We are building our own hoist motor: three-phase, 60 Hz, four poles, 5.1 N m for 30 minutes and 11 N m at its peak. Your part carries the winding and leads its field round the rotor.

All on the motor's axis, measured from the core's housing end:

- rotor: 79.3 mm across, 0 to 86 mm, with an air gap of 0.35 mm
- steel shell of 139.91 mm bore, shrunk on over the middle
- bored registers of 140.04 mm, which take the first 6 mm and the last 5 mm of the core and so centre it to the rotor's bearings.

Each phase has two slots under each pole. Each slot needs at least 100 mm² for copper, besides a 0.25 mm insulating film round it and a 1 mm wedge that closes it toward the rotor. The wires are inserted from the bore. The winding may reach 130 °C. We make 12,000 motors a year.

The field alternates at 60 Hz, and solid iron would heat up with eddy currents. So the core is a stack of 0.5 mm electrical sheets, 172 of them for 86 mm, stamped and interlocked in the die. 12,000 motors a year use two million sheets, which pays for that die.

Two slots for each of three phases under four poles make 24. Each widens from 5.6 mm at radius 41 to 9.6 mm at radius 57, so the teeth between stay nearly parallel, a little over 5 mm wide, and the field is not choked at one spot. Film and wedge leave about 105 mm² for copper. Behind the slots, 13 mm of iron closes the field's path.

The slots open to the 80 mm bore by 2.4 mm. Wires pass through, while the 1 mm lips hold the wedge.

The outside is ground to 140 mm, true to the bore, because any offset there would come straight off the 0.35 mm air gap.

The model, in CadQuery:

```python
"""Stator core."""

import cadquery as cq

STACK = 86
STATOR_D = 140
STATOR_BORE = 80
SLOTS = 24
SLOT_FOOT = (41, 2.8)
SLOT_HEAD = (57, 4.8)
SLOT_CORNER = 1.5


def slot():
    """A stator slot."""
    (low, narrow), (high, wide) = SLOT_FOOT, SLOT_HEAD
    return (
        cq.Workplane("XY")
        .polyline([(low, -narrow), (high, -wide), (high, wide), (low, narrow)])
        .close()
        .extrude(STACK)
        .edges("|Z and >X")
        .fillet(SLOT_CORNER)
    )


mouth = (
    cq.Workplane("XY")
    .moveTo((STATOR_BORE / 2 + SLOT_FOOT[0]) / 2, 0)
    .rect(SLOT_FOOT[0] - STATOR_BORE / 2 + 2, 2.4)
    .extrude(STACK)
)
cutter = slot().union(mouth)

part = cq.Workplane("XY").circle(STATOR_D / 2).circle(STATOR_BORE / 2).extrude(STACK)
for i in range(SLOTS):
    part = part.cut(cutter.rotate((0, 0, 0), (0, 0, 1), i * 360 / SLOTS))

result = part
```
